This part carries one wheel of a sewer crawler and turns it from a gear inside a sealed housing, with up to 4.6 N m of torque and 50 N of side load; 180 are needed a year. Measured from the outer face of the outer bearing, inward positive, two 10 × 22 × 6 bearings sit at 0 and 10 mm with a 4 mm spacer after each, then a gear of 10 mm bore from 20 to 29; outward, a lip seal and a wiper for a 12 mm shaft run between -1 and -9, a 2 mm shield of 10 mm bore stands from -10.5 to -12.5, and a wheel hub of 10 mm bore from -12.5 to -25.5. Both gear and hub are keyed (3 mm keys, 8 and 12 long), are clamped by M4 end screws and must come off, and gritty sewage reaches the wiper.

The seal lips decide the material: grit under a lip cuts a soft shaft, and plain steel would rust there. Stainless 420 can be hardened. The axle is turned, its key seats milled, then hardened and ground. If the 10 mm seats met the land in a sharp corner, a grinding wheel couldn't reach into it and hardening could start a crack there. So each seat has a relief groove against the land, 1 mm wide and 0.2 mm deep, its floor rounded by 0.15 mm at both sides. The outer bearing still sits on 5 of its 6 mm and the shield on 1 of its 2 mm. The thinner groove leaves 9.56 mm of solid steel, where 4.6 N m gives 27 MPa in torsion.

The 12 mm land runs from 0 to -10.5 mm. Its inner end is the shoulder for the outer bearing, and its outer end stops the shield and the hub behind it. Everything else slides on from the two ends.

The bearing length is 10.00 mm. The gear's seat is 9.98 and the hub's 9.96, so the gear slides on and a dirty wheel still comes off. The ends stop 0.2 mm short of gear and hub, so the M4 screws clamp those parts and not the axle. Chamfers on the land protect the lips during fitting.

Key seats are 1.8 mm deep. Counting only the round 6.4 mm core inside them, less the 4 mm screw hole, 4.6 N m gives about 105 MPa in torsion, which hardened 420 carries easily.

The model, in build123d:

```python
"""Axle, along z, which runs inward to the gear. The outer face of the outer bearing, the brief's zero, is at z = -12."""

import math
from build123d import *

PITCH = {2: 0.4, 3: 0.5, 4: 0.7, 5: 0.8, 6: 1, 12: 1.5}
POINT = math.tan(math.radians(20))  # a 140 degree drill's cone, to its radius
EDGE = 0.5
SLIP = 0.02
BOSS_END = -23.5
BEARING, SPACER_L = (10, 22, 6), 4  # 6900 bearings
SEAL, WIPER_W = (12, 22, 5), 3  # a pressure lip seal behind a wiper, with grease between them
GRIT_T = 2
WIPER_SUNK = 2.5
SEAL_SEAT = BOSS_END + WIPER_SUNK + WIPER_W + SEAL[2]
LOWER_BEARING = SEAL_SEAT + 1
UPPER_BEARING = LOWER_BEARING + BEARING[2] + SPACER_L
CLIP_H = UPPER_BEARING + BEARING[2]
GEAR_H = CLIP_H + SPACER_L
GEAR_W = 7
GEAR_HUB = (18, 2)
GEAR_KEY = (3, 3, 8)
AXLE_KEY = (3, 3, 12)
KEY_SEAT = 1.8
HUB_SEAT = -24.5
HUB_END = -37.5
HUB_PLAY = 0.04
RELIEF_W, RELIEF_H, RELIEF_R = 1, 0.2, 0.15  # grinding grooves in both seats, against the land: width, depth and rounding


def facing(plane, points, down=False):
    """The mouths of holes at points of a plane."""
    return [Plane(plane.from_local_coords((u, v, 0)), plane.x_dir, -plane.z_dir if down else plane.z_dir) for u, v in points]


def level(z):
    return Plane.XY.offset(z)


def profile(*points):
    """Half section of a turned piece from (radius, z); a third number chamfers that corner, a negative one rounds it."""
    with BuildSketch() as half:
        Polygon(*[p[:2] for p in points], align=None)
        for r, z, size in (p for p in points if len(p) > 2):
            corner = half.vertices().sort_by_distance((r, z, 0))[0]
            chamfer(corner, size) if size > 0 else fillet(corner, -size)
    return Plane.XZ * half.sketch


def cut(places, *points):
    """Cuts a round hole of that half section, from (radius, depth), at each mouth."""
    cutter = Solid.revolve(profile(*[(r, -depth) for r, depth in points]).face(), 360, Axis.Z)
    with Locations(*places):
        add(cutter, mode=Mode.SUBTRACT)


def drill_depth(m, depth):
    return depth + 2 * PITCH[m]


def tapped(places, m, depth):
    core, deep = (m - PITCH[m]) / 2, drill_depth(m, depth)
    cut(places, (0, 0), (m / 2, 0), (m / 2, depth), (core, depth), (core, deep), (0, deep + POINT * core))


def key_outline(shaft, *keys):
    """The floors of a shaft's key seats, from each key's size and middle."""
    with BuildSketch(Plane.YZ.offset(shaft / 2 - KEY_SEAT)) as seats:
        for (width, _, length), middle in keys:
            with Locations((0, middle)):
                SlotOverall(length, width, rotation=90)
    return seats.sketch


GEAR_TOP = GEAR_H + GEAR_W + GEAR_HUB[1]
AXLE_ENDS = (HUB_END + 0.2, GEAR_TOP - 0.2)  # short of hub and gear, so that the end screws clamp them
AXLE_KEY_AT, GEAR_KEY_AT = HUB_SEAT - AXLE_KEY[2] / 2 - 0.1, GEAR_H + GEAR_KEY[2] / 2 + 0.1
AXLE_D, AXLE_LAND, AXLE_STEP, AXLE_TAP = BEARING[0], HUB_SEAT + GRIT_T, CLIP_H + 1, 10


def axle_key_seats():
    return key_outline(AXLE_D, (AXLE_KEY, AXLE_KEY_AT), (GEAR_KEY, GEAR_KEY_AT))


(low, high), r, hub, gear, land = AXLE_ENDS, AXLE_D / 2, (AXLE_D - HUB_PLAY) / 2, (AXLE_D - SLIP) / 2, SEAL[0] / 2
with BuildPart() as axle:
    revolve(profile((0, low), (hub, low, 0.3), (hub, AXLE_LAND - RELIEF_W), (hub - RELIEF_H, AXLE_LAND - RELIEF_W, -RELIEF_R), (hub - RELIEF_H, AXLE_LAND, -RELIEF_R),
                    (land, AXLE_LAND, EDGE), (land, LOWER_BEARING, 0.4), (r - RELIEF_H, LOWER_BEARING, -RELIEF_R), (r - RELIEF_H, LOWER_BEARING + RELIEF_W, -RELIEF_R),
                    (r, LOWER_BEARING + RELIEF_W), (r, AXLE_STEP), (gear, AXLE_STEP),
                    (gear, high, 0.3), (0, high)), Axis.Z)
    extrude(axle_key_seats(), KEY_SEAT, mode=Mode.SUBTRACT)
    tapped([level(high), *facing(level(low), [(0, 0)], down=True)], 4, AXLE_TAP)

result = axle.part
```
